Behind a lift mast, a square box beam of 100 x 100 mm, its corners rounded to 24 mm, ties the two outer rails together. This part joins one end of the beam to its rail. Take the beam's axis as datum: the beam's end butts against the part's inner face there, and a steel pad, 140 mm long and 110 mm high, meets the same face with its centre 320 mm further forward at the same height. Lift chains anchored on the beam pull it up with as much as 14.3 kN at each end, along a line 85 mm ahead of the datum. The mast works indoors and stands in plain view. We build 480 of these a year.

Everything this part joins lies on one flat face, so it can be a plain plate, laser-cut from 25 mm S355 with no bends or holes.

The chain pull bends it in its own plane. At the pad's near edge, 250 mm from the datum, the moment is 14.3 kN x 0.165 m = 2.4 kN m. The plate is about 174 mm high there, so the stress is only 19 N/mm². The depth is there more for stiffness and for weld room than for strength.

The outline runs from 68 mm behind the beam's axis to about 435 mm ahead, and grows taller toward the rail. It leaves at least 16 mm round the beam and more round the pad, so both get a fillet weld all the way round. Corner radii of 40 to 60 mm leave no sharp points on a part that people see.

CAD program (CadQuery, mm):

```python
"""Tie cheek."""

import cadquery as cq

PLATE_T = 25

# corners (x, y, radius)
corners = [(-68, -64, 40), (315, -88, 40), (440, -66, 60), (427, 100, 60), (-68, 72, 56)]

result = cq.Workplane("XY").polyline([(x, y) for x, y, _ in corners]).close().extrude(PLATE_T)
for x, y, radius in corners:
    result = (
        result.edges("|Z")
        .edges(cq.selectors.NearestToPointSelector((x, y, PLATE_T / 2)))
        .fillet(radius)
    )
```
